- Joins the two halves of a split wheel rim, and backs the wheel bolts. It lies against the outer half's disc.
- 300 a year.
- Datum: the wheel's axis.
- Each rim disc is 1.5 mm steel, flat out to 63 mm radius. Both centre on a 38 mm hub.
- Five M8 wheel bolts pass through at 52 mm radius, at 0°, 72° and so on. Their washers bear on this part.
- They screw into the hub's flange, which lies against the inner disc out to 62 mm radius. Midway between the bolts it is cut away, 20 mm round a point at 56 mm radius.
- The tyre's valve crosses this part at 36°, 6.1 mm above the outer disc.
- The halves must stay joined when the wheel is off, by fasteners that cannot be reached while it is on the vehicle. These come from the inner side.
- At 2 bar the tyre pushes the halves apart with about 6 kN.
- Up to 150 N m of wheel torque; mud and water.

Undoing the wheel bolts must never release an inflated tyre. So the halves get five screws of their own, put in from the inner side, and this plate is their nut. The 1.5 mm rim sheet could not hold an M6 thread; 4.76 mm of aluminium gives nearly five turns. Each screw carries 6 / 5 = 1.2 kN.

The screws stand at 55 mm radius, midway between the wheel bolts at 36°, 108° and so on, where most material is left. There their heads lie in the cut-outs of the hub's flange. The valve passes 6.1 - 4.76 = 1.3 mm over the plate, so the screw under it may stand out by 1 mm at most.

The plate is a ring of 124 mm, just inside the rim's flat, so it seats without riding up the bend. The 38.5 mm bore clears the hub. Five 9 mm holes pass the wheel bolts, whose washers now press on a stiff plate instead of thin sheet.

Laser cutting from 5052 sheet needs no tool. Only the five threads are added.

CAD program (build123d, mm):

```python
"""Rim plate."""

import math
from dataclasses import dataclass
from build123d import *

PITCH = {2: 0.4, 3: 0.5, 4: 0.7, 5: 0.8, 6: 1, 8: 1.25, 12: 1.75}  # metric coarse
TAP_DRILL = {3: 2.5, 4: 3.3, 5: 4.2, 6: 5, 8: 6.8, 12: 10.2}
CLEAR = {3: 3.4, 4: 4.5, 5: 5.5, 6: 6.6, 8: 9, 12: 13.5}
RIM_BOLTS = 5
RIM_BOLT_R = 52
RIM_PLATE, RIM_PLATE_D, RIM_SCREW_R = 4.76, 124, 55  # backs the outer half, and takes the rim's own five screws from behind
HUB_D = 38


def polar(r, angle, z=0.0):
    return Vector(r * math.cos(math.radians(angle)), r * math.sin(math.radians(angle)), z)


def ring_of(r, count, z=0.0, start=0.0):
    return [polar(r, start + k * 360 / count, z) for k in range(count)]


def point(place, *at):
    return (place * Pos(*at)).position


def way(place, *along):
    return point(place, *(along or (0, 0, 1))) - place.position


@dataclass(frozen=True)
class Bore:
    """A drilled hole, perhaps tapped, countersunk or reamed."""
    at: Vector
    along: Vector
    d: float
    depth: float
    tap: int = 0
    thread: float = 0
    sink: float = 0
    ream: bool = False
    through: bool = True
    pointed: bool = False

    def moved(self, place):
        return Bore(point(place, self.at), way(place, self.along), self.d, self.depth, self.tap, self.thread, self.sink, self.ream, self.through, self.pointed)

    def seat(self, lift=0.0):
        """Where a screw's head bears, so far above the mouth."""
        return Plane(origin=self.at - self.along * lift, z_dir=-self.along).location


def plain(at, along, d, depth, **more):
    return Bore(Vector(at), Vector(along).normalized(), d, depth, **more)


def tapped(at, along, m, length, through=False):
    return plain(at, along, TAP_DRILL[m], length if through else length + 2 * PITCH[m], tap=m, thread=length, through=through)


def drill(bores):
    """Cuts the holes from the part that is being built. Threads are plain, at their major diameter."""
    tools = []
    for b in bores:
        r = b.d / 2
        if b.tap:
            wall = [(b.tap / 2, -0.1), (b.tap / 2, b.thread)] + [(r, b.thread), (r, b.depth)] * (b.depth > b.thread)
        else:
            wall = [(b.sink / 2, -2), (b.sink / 2, 0), (r, b.sink / 2 - r), (r, b.depth)] if b.sink else [(r, 0), (r, b.depth)]
        tip = 0.3 * b.d if (b.ream or b.pointed) and not b.through else 0
        outline = Wire.make_polygon([(x, 0, z) for x, z in ((0, wall[0][1]), *wall, (0, b.depth + tip))])
        tools.append(Plane(origin=b.at, z_dir=b.along) * Solid.revolve(Face(outline), 360, Axis.Z))
    add(tools, mode=Mode.SUBTRACT)


def ring_outline(od, bore):
    with BuildSketch() as ring:
        Circle(od / 2)
        Circle(bore / 2, mode=Mode.SUBTRACT)
    return ring.sketch


RIM_BORE = HUB_D + 0.5  # pilots on the hub, whose flange is welded on the other side
VALVE_ANGLE = 180 / RIM_BOLTS
RIM_SCREWS = ring_of(RIM_SCREW_R, RIM_BOLTS, 0, VALVE_ANGLE)
RIM_PLATE_TAPS = [tapped(p, (0, 0, 1), 6, RIM_PLATE, True) for p in RIM_SCREWS]


def rim_plate_outline():
    with BuildSketch() as disc:
        add(ring_outline(RIM_PLATE_D, RIM_BORE))
        with PolarLocations(RIM_BOLT_R, RIM_BOLTS):
            Circle(CLEAR[8] / 2, mode=Mode.SUBTRACT)
    return disc.sketch


outline = rim_plate_outline()
thickness = RIM_PLATE
bores = RIM_PLATE_TAPS

with BuildPart() as piece:
    extrude(outline, amount=thickness, dir=(0, 0, 1))
    if bores:
        drill(bores)

result = piece.part
```
